- One of three contact bars round a small commutator; it passes current from the brushes to the coils.
- Datum: the rear face of the hub's flange, 5 mm across, and the rotor's axis.
- Hub barrel: 3.2 mm across, ending 4.1 mm from the datum.
- Ribs, 0.28 mm wide, stand 60 degrees to either side of the segment's centre and reach 1.2 mm from the datum.
- A ring, bore 3.57 mm, is pressed over the bars from 0.4 to 1.2 mm.
- Brushes, 1.2 mm wide, run from 1.85 to 3.45 mm on a 3.6 mm diameter.
- A ring varistor, 5.4 mm inside and 7.2 outside, is soldered on at 0.2 mm, and two coil ends of 0.14 mm wire at 0 mm, outside the flange.
- 1.9 A at stall; 12,300 rpm.
- 600,000 a year.

Copper carries the current and takes solder, and at 600,000 a year a stamped and bent strip is the obvious form. The 0.2 mm thickness fills the step from the barrel to the brush track.

Both long edges lie in one plane, 1.05 mm from the axis. The bar then spans 109 degrees at its surface, which leaves 0.04 mm to each rib and a 0.36 mm gap to the next bar. The 1.2 mm brush bridges that gap, so contact isn't lost. Being less than a half circle, the bar also comes off its forming punch in a straight pull.

At the foot a tag 0.8 mm wide bends outward to a radius of 3.9 mm. It passes under the varistor and 0.3 mm beyond. The bend is finished at 0.4 mm, just where the ring begins. The bar is 4 mm long, so it ends 0.1 mm short of the barrel.

The model, in CadQuery:

```python
"""Segment. A third of the commutator's barrel, with the solder tag bent out at its foot."""

import cadquery as cq

COMMUTATOR_D, SEGMENT_T, SEGMENT_L, SEGMENT_EDGE = 3.6, 0.2, 4, 1.05
BARREL_D = COMMUTATOR_D - 2 * SEGMENT_T
TAG_W = 0.8
TAG_R = 3.9
TAG_BEND = 0.2

foot = SEGMENT_T + TAG_BEND
section = (
    cq.Workplane("XZ")
    .moveTo(BARREL_D / 2, foot)
    .lineTo(BARREL_D / 2, SEGMENT_L)
    .lineTo(COMMUTATOR_D / 2, SEGMENT_L)
    .lineTo(COMMUTATOR_D / 2, foot)
    .tangentArcPoint((COMMUTATOR_D / 2 + TAG_BEND, SEGMENT_T), relative=False)
    .lineTo(TAG_R, SEGMENT_T)
    .lineTo(TAG_R, 0)
    .lineTo(BARREL_D / 2 + foot, 0)
    .tangentArcPoint((BARREL_D / 2, foot), relative=False)
    .close()
)
side = cq.Workplane("XY", origin=(SEGMENT_EDGE, 0, 0)).box(
    TAG_R, 3 * TAG_R, SEGMENT_L + 1, centered=(False, True, False)
).translate((0, 0, -0.5))
beside_tag = (
    cq.Workplane("XY")
    .pushPoints([(0, (TAG_W + TAG_R) / 2), (0, -(TAG_W + TAG_R) / 2)])
    .box(2 * TAG_R, TAG_R, foot, centered=(True, True, False))
)
segment = section.revolve(360, (0, 0), (0, 1)).intersect(side).cut(beside_tag)

result = segment
```
